Four infrared sensors of a cleaning robot look out through its bumper, and this part hides and protects them. Measured from the bumper's upright axis at floor level, it lies in a recess 1.8 mm deep in a conical face, whose radius falls from 164.8 mm at z 41 to 163.7 mm at z 68.5. The recess spans those heights and ends at each side on a slope of 56°, at x 75 below and x 57 above, with corner radii of 12 and 7 mm. The sensors look out at z 54 in directions up to 48° off straight ahead, each through an opening in the recess's floor about 20 mm wide and 12 mm high. The robot, 3.45 kg loaded, runs into furniture at 0.3 m/s, an impact of 0.16 J. 50,000 a year.

It must pass infrared, look dark and survive daily knocks on its outer face. Polycarbonate dyed to pass infrared does all three; acrylic would also transmit but cracks more easily.

A single strip covers all four sensors, so there are no joints in front of them. It is 1.8 mm thick, which fills the recess and leaves the face flush. Its outer face follows the bumper's cone. I leave about 0.8 mm round the edge, so that differences in shrinkage between two long curved mouldings don't make it bind. The upper and lower edges lean by 0.08 mm across the thickness to release from the mould. There are no clips or bosses, which would leave sink marks in the visible face; it is glued to the floor of the recess, with the glue kept clear of the four openings.

The part in CadQuery (millimetres):

```python
"""Sensor window."""

import math
import cadquery as cq

BODY_R = 165
CREASE_Z = 72.5
SPLIT_ANGLE = 56  # the slope of the recess's ends; WINDOW_END is their x at the height CREASE_Z, from the robot's axis, which lies BUMPER_X behind the bumper's
SEAM = 0.8
BUMPER_X = 6
BUMPER_LEAN = 2.4
BAND_TOP = 37
WINDOW_Z, WINDOW_TOP, WINDOW_END, WINDOW_T, WINDOW_CORNERS = 41, 68.5, 60, 1.8, (7, 12)
FAR = 200


def tan(angle):
    return math.tan(math.radians(angle))


def bumper_r(z):
    return BODY_R - (z - BAND_TOP) * tan(BUMPER_LEAN)


def diagonal_x(end, z):
    return end + (CREASE_Z - z) / tan(SPLIT_ANGLE)


def window_outline(inset):
    """The sensor window seen from the side, about the bumper's centre."""
    low, top, end = WINDOW_Z + inset, WINDOW_TOP - inset, WINDOW_END - BUMPER_X + inset * 1.2
    upper, lower = (diagonal_x(end, top), top), (diagonal_x(end, low), low)
    return (
        cq.Sketch()
        .polygon([(FAR, low), (FAR, top), upper, lower, (FAR, low)])
        .vertices(cq.selectors.NearestToPointSelector((*upper, 0)))
        .fillet(WINDOW_CORNERS[0] - inset)
        .reset()
        .vertices(cq.selectors.NearestToPointSelector((*lower, 0)))
        .fillet(WINDOW_CORNERS[1] - inset)
        .reset()
    )


def make_sensor_window():
    low, top, bevel = WINDOW_Z + SEAM + 0.05, WINDOW_TOP - SEAM - 0.05, 0.08
    window = cq.Workplane("XZ", origin=(0, FAR, 0)).placeSketch(window_outline(SEAM)).extrude(2 * FAR)
    return (
        cq.Workplane("YZ")
        .polyline([
            (bumper_r(low), low),
            (bumper_r(top), top),
            (bumper_r(top - bevel) - WINDOW_T, top - bevel),
            (bumper_r(low + bevel) - WINDOW_T, low + bevel),
        ])
        .close()
        .revolve(360, (0, 0, 0), (0, 1, 0))
        .intersect(window)
    )


result = make_sensor_window()
```
